Cover the front half of a robot's camera mast. Heights are from the floor, depths forward from the seam with the rear half, where the mast is 288 wide.

It hangs from 412 to the cap's seam at 1400. M4 threads wait at 502, 920 and 1338: in front, 128 deep, and on both sides, 60 deep. The cap's three are at 1390: front, and sides 76 deep.

Left side: camera necks, 74 across, on the seam at 557, 975 and 1393; depth cameras 46 deep at 766 and 1184, needing 30 × 100 upright; a 16 mm lamp, 42 deep, at 875.

Front: the same camera lying level at 1280; a 120 mm fan at 1170, holes 105 square; a speaker at 1040; a notched 22.3 mm stop button 72 right at 1060, pressed with 65 N. On the deck ahead, a stop button and an isolator stand from 176 deep, up to 450.

Electrics inside. 100 a year.

A shell nearly a metre tall, at 100 a year, is a vacuum forming: 3 mm white ABS, flame-retardant for the electrics behind it. The 3 mm is the formed wall: the tool has about twice the area of its mouth, so the sheet starts at about 6 mm.

Its flanks lean in 3° from the seam, so it comes off the tool forwards. The front is flat, which gives fan, button and speaker a true seat, and 32 mm bevels with 18 mm radii join it to the flanks so the sheet doesn't thin at a sharp corner.

Openings are routed afterwards. The camera necks get half of a 77 mm circle at the seam, so the shell can be drawn off without touching the cameras. With the cap off, it comes 42 mm forward, then up 50 mm to pass over the deck's stop button and isolator. The depth cameras' windows are 34 × 104 mm, the fan's opening is 116 mm, and 18 holes of 4 mm serve the speaker.

Twelve 5 mm holes take the M4 screws of frame and cap, with play for forming scatter. How far the wall gives under the stop button is to be tested.

The model, in CadQuery:

```python
"""Front mast shell. z is the height from the floor, +y is forward and -x is left; the seam is at y = -46."""

import math
import cadquery as cq

COVER_T = 3
WALL, SEAM = 3, 0.3  # wall of the covers, and half the gap between two of them
COVER_HOLE = 5
MAST_HALF, MAST_CORNER_R = 144, 18
CAP_SEAM_Z = 1400
CAMERA_Z = 557
LEVEL_PITCH = 418
SHELL_SCREW_Z, LAMP_Y, LAMP_Z = 502, -4, 875
MAST_FRONT, MAST_BEVEL, MAST_SEAM_Y, FLANK_SCREW_FROM_SEAM = 85, 32, -46, 60
MAST_DRAFT = 3
CAP_LIP = 20
CAP_SIDE_SCREW_Y = 30
POD_NOTCH_D = 77
DEPTH_Y = 0
DEPTH_SLOT = (34, 104)
WINDOW_R = 8
LAMP_HOLE = 16.25
FORWARD_Z = 1280
MAST_STOP_X, MAST_STOP_Z, SPEAKER_Z, FAN_Z = -72, 1060, 1040, 1170  # front of the mast
FAN_PITCH = 105
FAN_BORE = 116
GRILLE_HOLE, GRILLE_RINGS = 4, ((8, 6), (16, 12))  # radius and count of the speaker's holes
DECK_Z = 403
DECK_T = 5
DEVICE_HOLE = 22.3
DEVICE_KEY = 3.2
DEVICE_KEY_R = 11.35
DECK_TOP = DECK_Z + DECK_T
COVER_TOP = DECK_TOP + COVER_T
MAST_LOW = COVER_TOP + 1
CAMERA_ZS = [CAMERA_Z + k * LEVEL_PITCH for k in range(3)]
TAB_ZS = [SHELL_SCREW_Z + k * LEVEL_PITCH for k in range(3)]
BAY_ZS = [z + LEVEL_PITCH / 2 for z in CAMERA_ZS[:2]]


def sin(angle):
    return math.sin(math.radians(angle))


def cos(angle):
    return math.cos(math.radians(angle))


def tan(angle):
    return math.tan(math.radians(angle))


def mast_half_width(y):
    return MAST_HALF - abs(y - MAST_SEAM_Y) * tan(MAST_DRAFT)


def on_flank(y, z, side=-1):
    """The workplane on a flank of the mast, looking outward."""
    normal = (side * cos(MAST_DRAFT), sin(MAST_DRAFT), 0)
    return cq.Workplane(cq.Plane((side * mast_half_width(y), y, z), (0, 0, 1), normal))


def on_front(z):
    """The workplane on the front of the mast, looking outward; its x is to the left."""
    return cq.Workplane(cq.Plane((0, MAST_FRONT, z), (-1, 0, 0), (0, 1, 0)))


def on_scanning_flank():
    """The upright workplane for openings in the mast's scanning flank."""
    return cq.Workplane("YZ", origin=(-MAST_HALF, 0, 0))


CAP_SCREW_Z = CAP_SEAM_Z - CAP_LIP / 2
FLANK_SCREW_Y = MAST_SEAM_Y + FLANK_SCREW_FROM_SEAM

# two flanks and a flat front between bevels
back, knee = MAST_SEAM_Y + SEAM, MAST_FRONT - MAST_BEVEL
right = [
    (mast_half_width(back), back),
    (mast_half_width(knee), knee),
    (mast_half_width(knee) - MAST_BEVEL, MAST_FRONT),
]
shell = (
    cq.Workplane("XY", origin=(0, 0, MAST_LOW))
    .polyline(right + [(-x, y) for x, y in right[::-1]])
    .close()
    .extrude(CAP_SEAM_Z - MAST_LOW)
    .edges("|Z")
    .edges("not <Y")
    .fillet(MAST_CORNER_R)
    .faces("|Z or <Y")
    .shell(-WALL)
)

# openings in the scanning flank
pod_notches = (
    on_scanning_flank()
    .pushPoints([(MAST_SEAM_Y, z) for z in CAMERA_ZS])
    .circle(POD_NOTCH_D / 2)
    .extrude(4 * WALL, both=True)
)
depth_slots = (
    on_scanning_flank()
    .pushPoints([(DEPTH_Y, z) for z in BAY_ZS])
    .rect(*DEPTH_SLOT)
    .extrude(4 * WALL, both=True)
    .edges("|X")
    .fillet(WINDOW_R)
)
shell = shell.cut(pod_notches).cut(depth_slots)

# forward window and fan bore
forward_slot = (
    cq.Workplane("XZ")
    .center(0, FORWARD_Z)
    .rect(*DEPTH_SLOT[::-1])
    .extrude(-2 * MAST_FRONT)
    .edges("|Y")
    .fillet(WINDOW_R)
)
fan_bore = cq.Workplane("XZ").center(0, FAN_Z).circle(FAN_BORE / 2).extrude(-2 * MAST_FRONT)
shell = shell.cut(forward_slot).cut(fan_bore)

# screw holes, device hole with its key, lamp and speaker grille
holes = [
    *((on_front(z), COVER_HOLE) for z in [*TAB_ZS, CAP_SCREW_Z]),
    *((on_flank(FLANK_SCREW_Y, z, s), COVER_HOLE) for s in (-1, 1) for z in TAB_ZS),
    *((on_flank(CAP_SIDE_SCREW_Y, CAP_SCREW_Z, s), COVER_HOLE) for s in (-1, 1)),
    (on_front(MAST_STOP_Z).center(MAST_STOP_X, 0), DEVICE_HOLE),
    (on_front(MAST_STOP_Z).center(MAST_STOP_X, DEVICE_KEY_R), DEVICE_KEY),
    (on_flank(LAMP_Y, LAMP_Z), LAMP_HOLE),
    *((on_front(SPEAKER_Z).polarArray(radius, 0, 360, count), GRILLE_HOLE) for radius, count in GRILLE_RINGS),
    (on_front(FAN_Z).rarray(FAN_PITCH, FAN_PITCH, 2, 2), COVER_HOLE),
]
for places, d in holes:
    shell = shell.cut(places.circle(d / 2).extrude(-2 * WALL))

result = shell
```
